On a mower's deck lift, an actuator's eye block sits on an 8 mm pin between two plates of a fork. The block is narrower than the fork and has to stay beside the outer plate, in line with its actuator. This part holds it there.

- Clear width between the plates: 46 mm.
- Eye block: 27 mm along the pin, with end faces of 12 x 14 mm.
- The pin measures 7.9 mm and is pushed through after the part is in position.
- The block must turn freely through the fork's swing.
- Only small side forces arise, from the actuator's own weight on a slope.
- Wet and dusty; no lubrication.
- 2,000 a year, at two per machine.

The block leaves 19 mm of the fork's width empty. A loose sleeve 18 mm long fills it and keeps 1 mm of total play, so the block turns freely even if welding has drawn the fork in slightly.

The bore is 8.5 mm, 0.6 mm over the pin. A fitter can hold the sleeve roughly in place and still get the pin through, and the 0.5 mm chamfers help it to enter. The outside is 14 mm, matching the longer side of the block's end face, so it bears well and leaves a stiff 2.75 mm wall.

Side forces are small and nothing is welded, so free-cutting steel turned from bar is enough. Zinc plating slows the rust that would lock it to the pin.

The model, in OpenSCAD:

```openscad
// Rod spacer.

$fn = 96;

LINK = 6;
LEVER_Y = 236;
ACTUATOR_Y = 271;
EYE_BLOCK = [27, 12, 14];
ROD_SPACER_L = ACTUATOR_Y - LEVER_Y - (EYE_BLOCK[0] + LINK) / 2 - 0.5;

ROD_SPACER = [8.5, 14, ROD_SPACER_L];

// A sleeve with chamfered ends, as (radius, z).
function tube_section(bore, outside, length, chamfer = 0.5) =
    let (r = bore / 2, R = outside / 2)
    [
        [r, chamfer],
        [r + chamfer, 0],
        [R - chamfer, 0],
        [R, chamfer],
        [R, length - chamfer],
        [R - chamfer, length],
        [r + chamfer, length],
        [r, length - chamfer]
    ];

module sleeve(bore, outside, length) {
    rotate_extrude()
        polygon(tube_section(bore, outside, length));
}

sleeve(ROD_SPACER[0], ROD_SPACER[1], ROD_SPACER[2]);
```
